This nut closes one end of a turnbuckle's barrel and pulls on its left-hand screw. Measure from the end face of the barrel's tube, outwards.

The tube is structural steel, 32.5 mm outside and 26 mm inside, with a centring lip 27.9 mm across and 2.9 mm long. The joint is permanent and flush outside.

The screw is Tr22x5, left-hand. It has a 25 mm collar, 3 mm long with a 4 mm cone outside it, which stops it going in. The thread starts 8 mm behind the collar's face, and the tip lies 124 mm behind it. The tip must stay short of a pin whose surface is 85.5 mm inside the tube's end. A cross pin, 24 mm long, has its near face 114 mm behind the collar's face and stops the screw going out.

We want at least 75 mm of travel and 20 mm of engaged thread. Pull is 24 kN, 48 kN at proof. Yearly need: 50,000.

Two stops and the engagement fix the threaded length. With the collar seated, the first 8 mm of thread is lost, so 29 mm leaves 21 mm engaged. Travel is 114 − 29 = 85 mm. The collar's seat lies 40 mm out from the tube, which keeps the screw's tip 1.5 mm short of the pin.

The nut is turned from S355 tube, which welds to the barrel. Pressure on the thread is 24,000 / (153 mm² × 4.2 turns) = 37 MPa.

A 26 mm counterbore, 7 mm deep, takes in the collar and its cone. The thread's mouth opens to only 22.6 mm, so the 25 mm collar lands on a solid ring and cannot jam the thread. At the back, another 26 mm bore gives the cross pin room to turn and a flat face to stop against. It also keeps the thread 11 mm from the weld. A 28 mm socket, 3 mm deep, fits over the tube's lip.

The part in CadQuery (millimetres):

```python
"""Left nut. Origin at the middle of the barrel, Z outwards: the end face of the tube lies at Z = SEAM."""

from math import radians, tan
import cadquery as cq

LEAD = 5
THREAD_ANGLE = 30
NUT_BORE_D = 17
NUT_ROOT_D = 22.5
ROOT_W = 1.75  # width of the groove at its root, for pitch diameters of 19.3 on the screw and 19.7 in the nut
BARREL_HALF = 135
END_D = 32.5
END_CHAMFER = 1.5
SEAM = 88
TUBE_BORE = 26
LIP_D = 28
LIP_L = 3
SEAM_CHAMFER = 0.2
NUT_FROM, NUT_TO, NUT_MOUTH_D, NUT_CHAMFER = 99, 128, 22.6, 1.5
NUT_START = NUT_FROM - LEAD / 2


def thread_grooves(root_d, open_d, start, turns, left):
    """The thread's groove about Z, turn by turn, rising from the height start on +X."""
    mouth = ROOT_W + abs(open_d - root_d) * tan(radians(THREAD_ANGLE / 2))
    corners = [(root_d / 2, -ROOT_W / 2), (open_d / 2, -mouth / 2), (open_d / 2, mouth / 2), (root_d / 2, ROOT_W / 2)]
    helix = cq.Wire.makeHelix(LEAD, LEAD, root_d / 2, lefthand=left)
    turn = cq.Workplane("XZ").polyline(corners).close().sweep(helix, isFrenet=True)
    return [turn.translate((0, 0, start + k * LEAD)) for k in range(turns)]


left = True

r, bore, core = END_D / 2, TUBE_BORE / 2, NUT_BORE_D / 2
nut = (
    cq.Workplane("XZ")
    .polyline([
        (r, SEAM), (r, BARREL_HALF - END_CHAMFER), (r - END_CHAMFER, BARREL_HALF), (bore, BARREL_HALF),
        (bore, NUT_TO), (NUT_MOUTH_D / 2, NUT_TO), (core, NUT_TO - NUT_CHAMFER), (core, NUT_FROM), (bore, NUT_FROM),
        (bore, SEAM + LIP_L), (LIP_D / 2, SEAM + LIP_L), (LIP_D / 2, SEAM + SEAM_CHAMFER), (LIP_D / 2 + SEAM_CHAMFER, SEAM),
    ])
    .close()
    .revolve(360, (0, 0, 0), (0, 1, 0))
)
for groove in thread_grooves(NUT_ROOT_D, NUT_BORE_D - 1, NUT_START, (NUT_TO - NUT_FROM) // LEAD + 2, left):
    nut = nut.cut(groove)

result = nut
```
